This piece hangs a removable equipment pod under the 24 mm fuselage tube of a 4 kg UAV, clamps that tube up into two saddles, and houses a motor controller and a radio of up to 52 by 26 mm; 60 are needed a year, for use in rain. Measured from the tube's axis at the front saddle's centre, the saddles lie at 0 and 120 mm aft, 50 by 22 mm, their faces 0.4 mm above the axis, each with four M3 threads at ±17.5 by ±7; 4 mm cross pins hold the pod's lugs (21.3 to 25.3 mm off centre) 8 mm ahead and 128 aft, 18.5 below; and heat sinks of 120 by 40 mm, screwed at ±42 by ±15, go on both sides, centred 60 aft. The pod's curved roof peaks 22 mm below the axis, and its 63 by 87 mm opening, centred 60 aft, must be covered on a 2 mm gasket, with two 3.6 mm leads passing on each side; the wing's centre body roofs the housing with its curved belly, 23 mm above the axis at 17 ahead and 30 above it at 137 aft, and at these two places shields on the saddles, 23.8 mm wide, shut the housing over the tube; the pod pulls with 55 N in flight and pushes with 520 N at touchdown.

Clamp, housing and cover in one piece mean curved walls and inner bosses, which sintered PA12 gives without a mould. The body is a box 54 mm wide and 154 long with 1.4 mm walls. Its end walls rise beside the tube to the centre body, and against each of them, inside the box, lies a half-round cap under the tube. The caps stop 0.4 mm below the axis, so 0.8 mm stays open to the saddles and the screws squeeze the tube.

A 1.2 mm floor and skirt follow the pod's roof at 1.3 mm, which presses the gasket by 35%. The pins' play lets the pod hang 0.2 mm lower, and at 1.5 mm the gasket is still pressed by 25%. Collars in the floor take seals round the leads. The side walls have windows, so that the modules lie directly on the heat sinks.

At touchdown one pin may take all of the 520 N, so 260 N at each of its bosses. Over 4 by 2.4 mm that is 27 MPa, against some 45 MPa at which the nylon yields. The pin holes are drilled to 4.2 mm in a jig, because sintered holes wouldn't line up well enough for pins pulled by hand.

CAD program (build123d, mm):

```python
"""Pylon. A box under the centre body, with a skirt on the pod; the caps at its two ends clamp the fuselage in the saddles.

X points left, y aft from the aircraft's nose and z up from the tube's axis; the front saddle's centre lies at y = 560.
"""

import math
from functools import cache
from build123d import *

WALL = 1.2
FAR = 200  # a cut that runs right through
CLEAR = {2: 2.4, 2.2: 2.5, 2.5: 2.9, 3: 3.4, 4: 4.5}  # clearance holes by screw size
PILOT = 1.7  # for 2.2 tapping screws
SIDES = (1, -1)  # left, right
ROOT_X = 60
WING_Z = 36
CAMBER = 0.03
HUMP = (443, 734, 0.14, CAMBER, 3.5)  # the centre body's section: leading and trailing edge, thickness, camber, half the trailing edge
BLEND = [(42, 1), (46, 0.5), (52, 0.14), (ROOT_X, 0)]  # x, share of the hump's section in the wing's
NOSE_TUBE_D = 24
SADDLES = [(560, 21), (680, 26)]  # y, top
SADDLE_LENGTH = 22
CLAMP_SCREWS, CLAMP_GAP, CLAMP_EAR = [(s * 17.5, t * 7) for s in SIDES for t in SIDES], 0.4, 6
PYLON_HALF, PYLON_Y, PYLON_WALL = 27, (543, 697), 1.4
SKIRT_HALF = 45
SKIRT_Y = (528, 700)
SKIRT_GAP = 1.3
COLLAR_X = 18
COLLAR_Y = 630
COLLAR = (10, 22)
COLLAR_Z = -15
SINK_Y = 620
SINK = (120, 40, 6)
SINK_FINS = 20
SINK_FIN = 1
SINK_PITCH = SINK[0] / SINK_FINS
SINK_SCREWS = [(s * 7 * SINK_PITCH, t * 15) for s in SIDES for t in SIDES]
MODULE_Y, MODULE_Z, MODULE_WINDOW = 629, 3, (56, 28)  # motor controller on the left, radio on the right
POD_PINS = (552, 688)
POD_PIN_Z = -18.5
POD_PIN_HOLE = 4.2
PIN_BOSS_X = PYLON_HALF + 1
LUG_TOP = -10
POD_SECTION = (58, -144, -22, 2.2, 4.5)
POD_FRONT = [(430, 53, -128, -22, 2, 2), (436, 54, -136, -22, 2, 2.6), (445, 55.5, -142, -22, 2, 3.6), (458, 57, -144, -22, 2.1, 4.3), (478, *POD_SECTION), (485, *POD_SECTION)]
POD_REAR = [(654, *POD_SECTION), (660, *POD_SECTION), (688, 56, -143, -24, 2.2, 4.2), (711, 48, -137, -29, 2.2, 3.5), (728, 35, -125, -40, 2.1, 2.8),
            (739, 18, -106, -58, 2, 2.2), (743, 5, -90, -74, 2, 2)]


def both(half, middle=0):
    return middle - half, middle + half


def grown(span, by):
    return span[0] - by, span[1] + by


def polar(radius, angle):
    return radius * math.cos(math.radians(angle)), radius * math.sin(math.radians(angle))


def slab(xs=both(5 * FAR), ys=both(10 * FAR), zs=both(FAR), r=0):
    """A block between limits, its upright corners rounded by r."""
    low, high = zip(*map(sorted, (xs, ys, zs)))
    block = Solid.make_box(*(b - a for a, b in zip(low, high)), Plane(low))
    return block.fillet(r, block.edges().filter_by(Axis.Z)) if r else block


def rod(d, x, y, z):
    """A cylinder along the one coordinate that is given as (from, to)."""
    a, b = (Vector(*(v[k] if isinstance(v, tuple) else v for v in (x, y, z))) for k in (0, 1))
    return Solid.make_cylinder(d / 2, (b - a).length, Plane(a, z_dir=b - a))


def cut(*solids):
    for solid in solids:
        add(solid, mode=Mode.SUBTRACT)


def foil_side(foil, side, inset=0, front=0, back=1):
    """Points (y, height over the chord) on one side of a NACA four-digit section, between two shares of its chord."""
    lead, trail, thickness, camber, edge = foil
    chord = trail - lead

    def point(u):
        f = u * u
        half = 5 * thickness * chord * (0.2969 * abs(u) - 0.126 * f - 0.3516 * f**2 + 0.2843 * f**3 - 0.1036 * f**4) + edge * f
        mean = camber * chord * (1 - ((f - 0.4) / (0.4 if f < 0.4 else 0.6)) ** 2)
        return Vector(lead + f * chord, mean + math.copysign(half, u))

    points = []
    for k in range(17):
        u = side * (front**0.5 + (back**0.5 - front**0.5) * k / 16)
        along = (point(u + 1e-4) - point(u - 1e-4)).normalized()
        points.append((point(u).X + along.Y * inset, point(u).Y - along.X * inset))
    return points


def outline(plane, first, second):
    """A closed wire of two splines, with straight ends where they don't meet."""
    a, b = ([plane.from_local_coords(p) for p in side] for side in (first, second))
    steps = list(range(len(a)))
    edges = [Edge.make_spline(a, parameters=steps), Edge.make_line(a[-1], b[-1]), Edge.make_spline(b[::-1], parameters=steps)]
    return Wire(edges + ([Edge.make_line(b[0], a[0])] if (a[0] - b[0]).length > 1e-4 else []))


def section(plane, foil, inset=0, front=0, back=1):
    return outline(plane, *(foil_side(foil, side, inset, front, back) for side in SIDES))


def station(x, z=WING_Z):
    return Plane((x, 0, z), x_dir=(0, 1, 0), z_dir=(1, 0, 0))


def hoops(rows, inset=0):
    """The rounded sections of a body along Y, or of the room that lies inset under its skin."""
    wires = []
    for k, (y, half, bottom, top, above, below) in enumerate(rows):
        a, b = rows[max(k - 1, 0)], rows[min(k + 1, len(rows) - 1)]
        wide, low, high = (inset * math.hypot(1, (b[i] - a[i]) / (b[0] - a[0])) for i in (1, 2, 3))
        points = []
        for angle in range(0, 361, 10):
            c, s = polar(1, angle)
            n, deep = (above, high) if s > 0 else (below, low)
            reach = (abs(c) ** n + abs(s) ** n) ** (-1 / n)
            points.append(Vector((half - wide) * c * reach, y, (bottom + top) / 2 + ((top - bottom) / 2 - deep) * s * reach))
        heads = [Vector(0, 0, 1).rotate(Axis.Y, -angle) for angle in range(0, 361, 90)]
        wires.append(Wire([Edge.make_spline(points[9 * q:9 * q + 10], heads[q:q + 2], parameters=list(range(10))) for q in range(4)]))
    return wires


def lofted(rows, inset=0):
    return Solid.make_loft(hoops(rows, inset))


@cache
def hump(inset=0):
    ends = (0.01, 0.99) if inset > 0 else (0, 1)
    return Solid.extrude(Face(section(station(-BLEND[0][0]), HUMP, inset, *ends)), (2 * BLEND[0][0], 0, 0))


def pod_barrel(ys, inset):
    return Solid.extrude(Face(hoops([(y, *POD_SECTION) for y in ys], inset)[0]), (0, ys[1] - ys[0], 0))


@cache
def pod_body(inset=0):
    return lofted(POD_FRONT, inset) + pod_barrel((POD_FRONT[-1][0], POD_REAR[0][0]), inset) + lofted(POD_REAR[:-1] if inset > 0 else POD_REAR, inset)


def pod_roof(height):
    return pod_barrel(grown(PYLON_Y, 5), -height)


inside, d = PYLON_HALF - PYLON_WALL, NOSE_TUBE_D
floor = pod_roof(SKIRT_GAP + WALL) & slab(ys=grown([y for y, _ in SADDLES], -SADDLE_LENGTH / 2))  # roofs the service opening, and drains outside its gasket
with BuildPart() as pylon:
    add(slab(both(SKIRT_HALF), SKIRT_Y, (-60, 0), r=6) & pod_body(-SKIRT_GAP - WALL))
    add(slab(both(PYLON_HALF), PYLON_Y, (-60, WING_Z), r=5))
    cut(pod_body(-SKIRT_GAP), hump(-0.3), slab(both(inside), grown(PYLON_Y, -PYLON_WALL), r=3.6) - floor)
    for (y, _), end, way in zip(SADDLES, PYLON_Y, SIDES):
        ys = (end + way, y + way * SADDLE_LENGTH / 2)
        add([slab(both(inside + 0.5), ys, (-CLAMP_EAR, -CLAMP_GAP), r=4), rod(d + 4, 0, ys, 0) & slab(zs=(-FAR, -CLAMP_GAP))])
        cut(rod(d, 0, both(20, y), 0), slab(both(d / 2 + 0.2), both(3, end), (-CLAMP_GAP, FAR)))
        cut(*(rod(CLEAR[3], u, y + v, (-20, 0)) for u, v in CLAMP_SCREWS))
    for y in POD_PINS:
        add([rod(9, (s * inside, s * PIN_BOSS_X), y, POD_PIN_Z) for s in SIDES])
        cut(rod(POD_PIN_HOLE, both(FAR), y, POD_PIN_Z))
    for s in SIDES:
        collar = (both(COLLAR[0] / 2, s * COLLAR_X), both(COLLAR[1] / 2, COLLAR_Y))
        add(slab(*(grown(span, WALL) for span in collar), (-60, COLLAR_Z), r=2 + WALL) - pod_roof(SKIRT_GAP + WALL / 2))
        cut(slab(*collar, (-60, COLLAR_Z), r=2), slab(both(1, s * (inside + 0.7)), both(MODULE_WINDOW[0] / 2, MODULE_Y), both(MODULE_WINDOW[1] / 2, MODULE_Z)))
        for y, z in SINK_SCREWS:
            add(rod(5.5, (s * (PYLON_HALF - 6), s * PYLON_HALF), SINK_Y + y, z))
            cut(rod(PILOT, (s * (PYLON_HALF - 6), s * PYLON_HALF), SINK_Y + y, z))
        for k in (0.5, 1.5):  # the fins run on to the front corner
            add(slab((s * inside, s * (PYLON_HALF + SINK[2])), both(SINK_FIN / 2, SINK_Y - SINK[0] / 2 - k * SINK_PITCH), (LUG_TOP, SINK[1] / 2)))

result = pylon.part
```
